We need 240,000 feet a year, four for each countertop cherry pitter. They keep the pitter from sliding while a hand pushes it down and backward.

Each foot sits in a round socket in the underside of a clear, hard plastic container. The socket is 11.2 mm across and 4 mm deep, measured up from the container's underside, with a flat roof. The underside must stay at least 0.5 mm off the table. The foot has to stay in when the container is lifted and washed at up to 60 °C.

In the worst case a rear foot carries 68 N down and 36 N sideways. The table may be wet with juice.

A plain disc is enough: the socket holds it and it has no right way up. At this number it is cheapest blanked from rubber sheet with a steel-rule die, which gives one thickness and nearly straight sides.

I choose 5 mm sheet. With 4 mm in the socket, 1 mm stands proud, twice the clearance asked. The disc is 12 mm across, so the 11.2 mm socket squeezes it by 0.8 mm, about 7%, and friction holds it without glue.

EPDM stands warm water and juice. The pressure is 68 N over 113 mm², or 0.6 MPa, which is mild for rubber. The load needs a friction of 36/68, just over 0.5. I expect that on a dry table; on a wet one it has to be tested, and a hand on the container may be needed.

CAD program (CadQuery, mm):

```python
"""Foot. A rubber pad, pressed into its socket."""

import cadquery as cq

FOOT_D = 12
FOOT_H = 5

result = cq.Workplane("XY").circle(FOOT_D / 2).extrude(FOOT_H)
```
